Nine paste tubes of 6 mm and eighteen air tubes of 4 mm leave each side of a moving dispensing head in one bundle, then loop round to the valves, which move 90 mm up and down against the head. The bundle needs a smooth outlet that holds it together and doesn't wear the tubes. It mounts on the head's aluminium side plate, 6.35 mm thick, round a 34 mm hole. From that hole's centre, the plate ends 27 mm below and 28 mm behind, and a cover begins 24 mm above and in front. 240 a year.

Acetal is slippery and softer than a metal edge, so moving tubes don't chafe on the guide. It can't line the plate's own hole, though: that edge stands only 0.5 mm outside the bore, which is too little for a sleeve, and if left sharp it rubs a tube that comes in 4 degrees askew. So I ask the plate's designer to round the hole's inner edge to a smooth 1 mm radius, which must be done before the plate is made. The plate still lacks this rounding, and my model can't add it, as it draws only the guide. The guide's mouth is 35 mm wide with its chamfer, so a tube that lies against the 34 mm hole meets no step there. At this number I mill it from bar; a mould wouldn't pay.

The bore follows from the bundle. Nine 6 mm tubes fit on an 18 mm circle, and eighteen 4 mm tubes round them on a 28 mm circle, which makes 32 mm outside. A 33 mm bore holds them loosely. Both mouths have a 1 mm chamfer, and 40 mm of length steers the bundle straight out before it bends.

The outside is 44 mm square with 3 mm corners, which fits between the plate's edges and the cover. A square leaves material in the corners for two M4 screws, set diagonally, with their heads sunk 6 mm so that no tube catches on them. M4 x 40 screws then reach 6 mm into the side plate.

The model, in build123d:

```python
"""Tube guide. Its origin is the centre of the plate's hole, on the plate's outer face, and z points sideways out of the head."""

import math
from build123d import *

UP = (0, 0, 1)
DOWN = (0, 0, -1)
RIGHT = (1, 0, 0)
BACK = (0, 1, 0)
SIDES = (-1, 1)
CUT = Mode.SUBTRACT
LEAD_IN = 0.5
CLEAR = {2: 2.4, 3: 3.4, 4: 4.5, 5: 5.5, 6: 6.6, 8: 9, 10: 11}
SINK = {2: 4.3, 3: 6.5, 4: 8, 5: 9.5, 6: 11, 8: 14}
GUIDE = (40, 44)
GUIDE_BORE = 33
GUIDE_SCREW = 16
GUIDE_SINK = 6
GUIDE_MOUTH = 1  # chamfer


def at(point, up=UP, along=None):
    """A place whose z points up, and whose x points along."""
    return Location(Plane(point, x_dir=along, z_dir=up))


def pins(points, way, d, length, mode=Mode.ADD):
    with Locations(*[at(p, way) for p in points]):
        Cylinder(d / 2, length, align=(Align.CENTER, Align.CENTER, Align.MIN), mode=mode)


def holes(points, way, d, depth):
    pins(points, way, d, depth, CUT)


def lead_in(point, way, d, size=LEAD_IN, slope=1):
    with Locations(at(point, way)):
        Cone(d / 2 + size, d / 2, size * slope, align=(Align.CENTER, Align.CENTER, Align.MIN), mode=CUT)


def counterbored(points, way, d, through, sink):
    holes(points, way, CLEAR[d], through)
    holes(points, way, SINK[d], sink)


def on(z, points):
    return [(x, y, z) for x, y in points]


def prism(axis, start, end, corners, mode=Mode.ADD):
    """An outline drawn along "x" (corners y, z), "y" (x, z) or "z" (x, y); a third number rounds its corner."""
    plane, way = {"x": (Plane.YZ.offset(start), RIGHT), "y": (Plane.XZ.offset(-start), BACK), "z": (Plane.XY.offset(start), UP)}[axis]
    with BuildSketch(plane) as outline:
        Polygon(*[c[:2] for c in corners], align=None)
        for u, v, radius in (c for c in corners if len(c) == 3):
            fillet(outline.vertices().sort_by_distance((u, v, 0))[0], radius)
    extrude(outline.sketch, abs(end - start), dir=Vector(way) * math.copysign(1, end - start), mode=mode)


def rectangle(u0, u1, v0, v1, radius=0):
    return [(u0, v0, radius), (u1, v0, radius), (u1, v1, radius), (u0, v1, radius)]


GUIDE_SCREWS = [(s * GUIDE_SCREW, s * GUIDE_SCREW) for s in SIDES]
GUIDE_OUTLINE = rectangle(-GUIDE[1] / 2, GUIDE[1] / 2, -GUIDE[1] / 2, GUIDE[1] / 2, 3)

length = GUIDE[0]
with BuildPart() as guide:
    prism("z", 0, length, GUIDE_OUTLINE)
    holes([(0, 0, 0)], UP, GUIDE_BORE, length)
    lead_in((0, 0, 0), UP, GUIDE_BORE, GUIDE_MOUTH)
    lead_in((0, 0, length), DOWN, GUIDE_BORE, GUIDE_MOUTH)
    counterbored(on(length, GUIDE_SCREWS), DOWN, 4, length, GUIDE_SINK)

result = guide.part
```
